Design the plate that closes a mobile robot's base and carries its body and camera mast. We need 200 a year, for indoor use.

Datum: robot centre, x right, y rearward, mm.

Right is as seen from the robot's front.

- Six M8 posts below: (±240, ±105), (140, ±258).
- Mast foot: M8 at x 135, 177, 219, y ±65; 6 mm dowels at (135, 0), (227, 0). Moment 100 Nm.
- Body supports, M6: (−168 and 92, −162.5 and 174.5), (−190.5, −124 and 136), (179, ±155).
- Spring rods below, M6: (±184, 95), each pushing up 120 N; heads flush.
- Scanners through 56 mm holes: (206, −226), (−206, 226). Brackets hang by M4 at (182.7, −181.5), (161.5, −202.7) and the opposite points.
- Skirt screws, M5: (±188, ±276), (±255, ±169).
- Cable sleeve, 44 mm: (150, 128).
- Cable saddles rise through at (−125, 60), (45, 60).

The skirt's inside lies 11 mm within a 576 × 600 outline, corners R50, flanks tapering 3° from mid-length.

Nearly everything here is a hole position in one plane, so a flat laser-cut plate suits it, with threads and dowel holes finished in a jig. I choose aluminium 5052-H32, 6 mm thick. The M4 bracket screws reach 5 mm into it: 5/0.7, or seven turns of thread, without nuts above. It also takes the rods' M6 countersinks, 3.5 mm deep, with 2.5 mm left below.

The mast's moment acts across bolt rows 84 mm apart: 100/0.084 = 1,190 N a row, or 595 N a bolt. Dowel holes are 6.1 mm, so the foot drops on but keeps its direction.

The outline is 12.5 mm inside the skirt's, leaving over 1 mm beside its rolled edge. A 255 × 280 mm window lets the cable saddles through. It saves 255 × 280 × 6 mm³, about 1.1 kg. Body supports get pressed-in M6 nuts, while skirt screws have 7 mm holes to take up the formed covers' spread.

The part in FreeCAD (millimetres):

```python
"""Deck."""

from math import radians, tan
import FreeCAD as App
import Part
from FreeCAD import Vector

FLANK = 3  # the sides widen toward mid-length by this angle, the draft of the cover halves
SEAM = 1
SKIRT_WALL = 4
SKIRT_HALF_W = 288
SKIRT_HALF_L = 300
SKIRT_R = 50
SKIRT_TOP = 273
ARM_X = 170
ARM_TAIL = 95
ARM_T = 28
DECK_T, DECK_INSET = 6, 12.5
DECK_Z = SKIRT_TOP - DECK_T
POSTS = [(-240, -105), (-240, 105), (240, -105), (240, 105), (140, -258), (140, 258)]
DECK_WINDOW = (-160, 95, -130, 150)
TRUNK_AT = (150, 128)
TRUNK_D = 44
LIDAR_X = 206
LIDAR_Y = 226
LIDAR_Z = 221
COLLAR_D = 56
LIDAR_SPOTS, LIDAR_TURNS = [(LIDAR_X, -LIDAR_Y), (-LIDAR_X, LIDAR_Y)], (45, -135)  # in opposite corners, so that each guards one end and one flank
CRADLE_HOLES = [(-15, 48), (15, 48)]
BLOCK_SCREW = 20
BLOCK_FLANK_Y = 170
BLOCK_CLEAR = 7
SKIRT_BLOCK_X = 188
NECK_X, NECK_Y, NECK_L, NECK_T, NECK_PITCH = -198, -170, 320, 15, 260
SPACERS = [(179, -155), (179, 155)]
SPINE_X = 192
FOOT_BOLTS, DOWELS = [(x, y) for x in (-57, -15, 27) for y in (-65, 65)], [(-57, 0), (35, 0)]
DOWEL_SLIP = 6.1
CLEAR = {3: 3.4, 4: 4.5, 5: 5.5, 6: 6.6, 8: 9}
SINK = {3: 6.8, 4: 9, 5: 11.3, 6: 13.5}  # ISO 10642
CLINCH_HOLE = {3: 4.2, 4: 5.4, 5: 6.4, 6: 8.7}


def slope(angle):
    return tan(radians(angle))


def placed(x, y, z, turn=0):
    """A placement at a point, turned about z."""
    return App.Placement(Vector(x, y, z), App.Rotation(Vector(0, 0, 1), turn))


def spot(place, x, y):
    """Where a point of a placement lies, seen from above."""
    point = place.multVec(Vector(x, y, 0))
    return point.x, point.y


def window(x0, x1, y0, y1, radius):
    """A rectangle between two corners, with round corners, through the deck."""
    box = Part.makeBox(x1 - x0, y1 - y0, DECK_T, Vector(x0, y0, 0))
    return box.makeFillet(radius, [e for e in box.Edges if e.BoundBox.ZLength > DECK_T / 2])


def circles(points, d):
    return [Part.makeCylinder(d / 2, DECK_T, Vector(x, y, 0)) for x, y in points]


def shifted(points, at):
    return [(x + at[0], y + at[1]) for x, y in points]


def countersink(places, d, depth):
    sink = (SINK[d] - CLEAR[d]) / 2
    bits = []
    for x, y, z in places:
        hole = Part.makeCylinder(CLEAR[d] / 2, depth - sink, Vector(x, y, z - depth))
        head = Part.makeCone(CLEAR[d] / 2, SINK[d] / 2, sink, Vector(x, y, z - sink))
        bits.append(hole.fuse(head))
    return bits


def plan(half_w, half_l, radius, thickness):
    """The robot's outline from above: flat ends, flanks that widen toward the middle, round corners."""
    corner = half_w - half_l * slope(FLANK)
    points = [(corner, -half_l), (half_w, 0), (corner, half_l), (-corner, half_l), (-half_w, 0), (-corner, -half_l)]
    outline = Part.makePolygon([Vector(x, y, 0) for x, y in points + points[:1]])
    plate = Part.Face(outline).extrude(Vector(0, 0, thickness))
    return plate.makeFillet(radius, [e for e in plate.Edges
                                     if e.BoundBox.ZLength > thickness / 2 and abs(e.CenterOfMass.y) > 1])


ARM_MID = ARM_X + ARM_T / 2
SPRING_Y = ARM_TAIL
RODS = [(-ARM_MID, SPRING_Y), (ARM_MID, SPRING_Y)]
LIDARS = [placed(*at, LIDAR_Z, turn) for at, turn in zip(LIDAR_SPOTS, LIDAR_TURNS)]


def block_places(half_w, half_l, wall, front_x, z, flank_ys=(BLOCK_FLANK_Y, BLOCK_FLANK_Y)):
    """Blocks inside the end wall and the flanks of a front half, then of a rear half; x points inward."""
    return [place for side in (-1, 1) for way, y in zip((-1, 1), flank_ys) for place in (
        placed(way * front_x, side * (half_l - wall), z, -90 * side),
        placed(way * (half_w - y * slope(FLANK) - wall), side * y, z, 90 + way * (90 + side * FLANK)))]


def screw_spots(blocks):
    return [spot(block, BLOCK_SCREW, 0) for block in blocks]


SKIRT_BLOCKS = block_places(SKIRT_HALF_W, SKIRT_HALF_L, SKIRT_WALL, SKIRT_BLOCK_X, DECK_Z)
NECK_BARS = [placed(NECK_X + NECK_L / 2, NECK_Y + NECK_T / 2, SKIRT_TOP),
             placed(NECK_X + NECK_L / 2, NECK_Y + NECK_L + 1.5 * NECK_T + 2 * SEAM, SKIRT_TOP),
             placed(NECK_X + NECK_T / 2, NECK_Y + NECK_T + SEAM + NECK_L / 2, SKIRT_TOP, 90)]
NECK_HOLES = [spot(bar, way * NECK_PITCH / 2, 0) for bar in NECK_BARS for way in (-1, 1)] + SPACERS
FOOT_HOLES, DOWEL_HOLES = shifted(FOOT_BOLTS, (SPINE_X, 0)), shifted(DOWELS, (SPINE_X, 0))
DECK_THREADS = [spot(lidar, *hole) for lidar in LIDARS for hole in CRADLE_HOLES]

deck = plan(SKIRT_HALF_W - DECK_INSET, SKIRT_HALF_L - DECK_INSET, SKIRT_R - DECK_INSET, DECK_T)
cuts = circles(LIDAR_SPOTS, COLLAR_D)
cuts.append(window(*DECK_WINDOW, 20))
cuts += circles([TRUNK_AT], TRUNK_D + 1)
cuts += circles(POSTS + FOOT_HOLES, CLEAR[8])
cuts += circles(NECK_HOLES, CLINCH_HOLE[6])
cuts += circles(screw_spots(SKIRT_BLOCKS), BLOCK_CLEAR)
cuts += circles(DOWEL_HOLES, DOWEL_SLIP)
cuts += circles(DECK_THREADS, 4)
cuts += countersink([(x, y, DECK_T) for x, y in RODS], 6, DECK_T)

result = deck.cut(cuts)
Part.show(result)
```
